- Base of a square aluminium post that carries a laser's cross arm above a worktop.
- Datum: the post's axis, at the worktop's surface; x right, y to the rear.
- Above: the post, 80 x 80 x 5 mm, joined for good.
- Below: a milled steel seat, 2.5 mm under the surface, with M6 threads at x = ±28, y = ±52. A 5 mm dowel stands 6 mm proud at (0, -52); the post is squared by turning about it.
- Cables rise into the post through a 60 mm square opening in the seat.
- A fume hose fitting with an M36 x 1.5 thread, 12 mm long under its flange, stands at (73, 20).
- A 13 mm laser fibre passes at (48, 46). Both its ends are fixed to larger units, so it can't be threaded through a hole.
- Tipping moment: 65 N·m.
- 120 a year.

Cables, hose and fibre come through the deck side by side, so one plate serves all three. It is 6061, to weld to the post, and measures 150 x 124 x 14.5 mm. It reaches 56 mm to the left of the post's axis and 94 mm to the right, where hose and fibre pass.

It stands 12 mm above the worktop, which matches the hose fitting's thread. Underside, dowel hole and M36 thread are cut after welding, as the weld's heat would pull them out of true.

The fibre gets a 14 mm slot, open at the rear edge, and slides in sideways.

The M6 heads sit in counterbores with 8 mm of metal beneath, 6.5 mm clear of the post's wall. Tipped over its left edge, the right pair of screws carries 65 N·m / 0.084 m = 770 N, or 390 N each.

The thinnest place is the 3 mm rim right of the hose thread, which carries only the hose fitting.

The part in OpenSCAD (millimetres):

```openscad
// Column foot. The fibre slides in sideways, by the slot at the rear.

$fn = 96;
eps = 0.01;

CLEAR_M6 = 6.6;
COUNTERBORE_M6 = 11;
LEAD_IN = 0.5;  // chamfer at the mouth of a seat
DOWEL_D = 5;
DOWEL_ROOM = 7;
// the drill is so much smaller than the reamer, and goes so much deeper
REAM_STOCK = 0.2;
REAM_ROOM = 1;

// The P-clip that holds the fibre
FIBRE_CLIP_D = 13;
FIBRE_CLIP_WALL = 1.5;
FIBRE_CLIP_EYE = FIBRE_CLIP_WALL + FIBRE_CLIP_D / 2;

WORKTOP_T = 2;
BASE_SEAT = 0.5;
SUNK = WORKTOP_T + BASE_SEAT;
COLUMN = 80;
COLUMN_R = 3;
COLUMN_X = 188;
COLUMN_Y = 140;
COLUMN_FOOT_T = 12;
COLUMN_FOOT_X = [-56, 94];
COLUMN_FOOT_D = 124;
COLUMN_FOOT_HOLES = [56, 104];
COLUMN_FOOT_SEAT = 5.5;
COLUMN_DOWEL = [0, -52, -SUNK];
CABLE_WAY = [60, 60];
WAY_R = 7;
FIBRE_D = 13;
HOSE_AT = [261, 160];
FIBRE_AT = [COLUMN_X + COLUMN / 2 + FIBRE_CLIP_EYE, 186];
FIBRE_SLOT = FIBRE_D + 1;
BULKHEAD_THREAD = 36;

BULKHEAD_POINT = HOSE_AT - [COLUMN_X, COLUMN_Y];
FIBRE_POINT = FIBRE_AT - [COLUMN_X, COLUMN_Y];

t = COLUMN_FOOT_T + SUNK;

// The four corners of a rectangular pattern.
module grid(size) {
    for (a = [1, -1], b = [1, -1])
        translate([a * size[0] / 2, b * size[1] / 2]) children();
}

// Reamed from below, with room for the chips.
module dowel_hole() {
    r = DOWEL_D / 2;
    drill_r = (DOWEL_D - REAM_STOCK) / 2;
    rotate_extrude()
        polygon([
            [0, -eps],
            [r + LEAD_IN + eps, -eps],
            [r, LEAD_IN],
            [r, DOWEL_ROOM],
            [drill_r, DOWEL_ROOM],
            [drill_r, DOWEL_ROOM + REAM_ROOM],
            [0, DOWEL_ROOM + REAM_ROOM]
        ]);
}

// A rectangle with round corners.
module rounded(size, r) {
    offset(r) square([size[0] - 2 * r, size[1] - 2 * r], center = true);
}

module outline() {
    difference() {
        translate([(COLUMN_FOOT_X[0] + COLUMN_FOOT_X[1]) / 2, 0])
            rounded([COLUMN_FOOT_X[1] - COLUMN_FOOT_X[0], COLUMN_FOOT_D], COLUMN_R);
        rounded(CABLE_WAY, WAY_R);
        grid(COLUMN_FOOT_HOLES) circle(d = CLEAR_M6);
        translate(BULKHEAD_POINT) circle(d = BULKHEAD_THREAD);
        // fibre slot, open at the rear
        hull() {
            translate(FIBRE_POINT) circle(d = FIBRE_SLOT);
            translate([FIBRE_POINT[0], COLUMN_FOOT_D / 2 + eps]) circle(d = FIBRE_SLOT);
        }
    }
}

difference() {
    translate([0, 0, -SUNK]) linear_extrude(t) outline();
    translate([0, 0, COLUMN_FOOT_SEAT])
        grid(COLUMN_FOOT_HOLES) cylinder(d = COUNTERBORE_M6, h = t);
    translate(COLUMN_DOWEL) dowel_hole();
}
```
